Insulation between a coil and the earthed core of a 600 V servo motor, one for each slot.

- The slot lies between two teeth whose centre lines are 40° apart. Their flanks are 4 mm from those lines.
- Along a tooth, the back of its tip is at 20 mm from the motor's axis. The slot's floor is at 35.9, with two facets tilted 7° and R5 between them; the other corners are R0.5.
- The slot's mouth is 3.2 mm wide, and 0.8 mm wire is wound in through it. A plastic wedge, pushed in from the end, then lies on the liner's lips and shuts the slot.
- The core is 72 mm long, give or take 0.3. At each end the way from wire to core must be 3 mm.
- A plastic end piece, 3.3 mm deep, surrounds whatever stands out of the core.
- Class F, later soaked in resin.
- 180,000 a year.

Every tenth of a millimetre here is taken from the copper, so I use sheet instead of a moulded lining. PET film faced with aramid paper gives the strength and class F in 0.25 mm.

The length is 78.3 mm: the longest core's 72.3 and a 3 mm cuff at each end. A liner of 78 mm would have cuffs of 2.85 mm on that core, 0.15 too short. On the shortest core, 71.7 mm, the cuffs are 3.3 mm, and the end pieces still just cover them.

The liner has to stand out alike at both ends. Slid to the full depth of one end piece, it would leave only 2.7 mm at the other on the longest core. So a fixture with two stops that close in equally centres the liners before the end pieces go on.

Across the slot, the liner follows both flanks and the tilted floor, then folds in behind the tooth tips with lips 1.9 mm wide. The lips hold it in the slot while the coil is wound and cover the back of each tip, yet leave 2.6 mm open for the wire. They reach only 0.3 mm past the tips' edges, so there it takes the wedge to keep the wire away from the core.

It is cut flat from the roll on a steel-rule die and creased over a hot form. The creases have an inside radius of 0.3 mm.

CAD program (build123d, mm):

```python
"""Slot liner."""

import math
from build123d import *

SHEET = 0.5
CORE_SHEETS = 144
STACK_TOLERANCE = 0.3  # by which the core may be longer or shorter
CORE_L = CORE_SHEETS * SHEET
TEETH = 9
TOOTH_W = 8
TIP_BACK = 20
SLOT_R = 0.5
SLOT_FLOOR, FLOOR_TILT, FLOOR_R = 35.9, 7, 5  # the floor has two facets, each tilted toward its tooth
CREEPAGE = 3  # the least way from the winding to earthed metal, for a 600 V link
LINER_T, LINER_R, LINER_LIP = 0.25, 0.3, 1.9
LINER_L = CORE_L + STACK_TOLERANCE + 2 * CREEPAGE  # full cuffs on the longest core too


def turned(x, y, angle):
    c, s = math.cos(math.radians(angle)), math.sin(math.radians(angle))
    return x * c - y * s, x * s + y * c


def swung(corners, angle):
    return [(*turned(x, y, angle), *rest) for x, y, *rest in corners]


def mirrored(corners):
    return [(x, -y, *rest) for x, y, *rest in corners[::-1]]


def figure(corners, plane=Plane.XY):
    """A sketch through corners (x, y) or (x, y, radius)."""
    with BuildSketch(plane) as sketch:
        with BuildLine():
            FilletPolyline([c[:2] for c in corners], radius=[c[2] if len(c) > 2 else 0 for c in corners], close=True)
        make_face()
    return sketch.sketch


HALF_PITCH = 180 / TEETH


def slot_corners(inset=0, radius=SLOT_R):
    """The corners of a slot that lies along +x: under a tooth's tip, at its root, in the floor's middle, and back by the next tooth."""
    side, floor, slant = TOOTH_W / 2 + inset, SLOT_FLOOR - inset, math.radians(HALF_PITCH - FLOOR_TILT)
    flank = swung([(TIP_BACK + inset, side, radius), ((floor - side * math.sin(slant)) / math.cos(slant), side, radius)], -HALF_PITCH)
    return [*flank, (floor / math.cos(math.radians(FLOOR_TILT)), 0, FLOOR_R - inset), *mirrored(flank)]


def liner_path(inset, radius):
    """A face of the liner, from lip to lip."""
    lip = [turned(TIP_BACK + inset, TOOTH_W / 2 + LINER_LIP, -HALF_PITCH)]
    return [*lip, *slot_corners(inset, radius), *mirrored(lip)]


with BuildPart() as liner:
    extrude(figure(liner_path(0, LINER_R + LINER_T) + liner_path(LINER_T, LINER_R)[::-1]), LINER_L, dir=(0, 0, 1))

result = liner.part
```
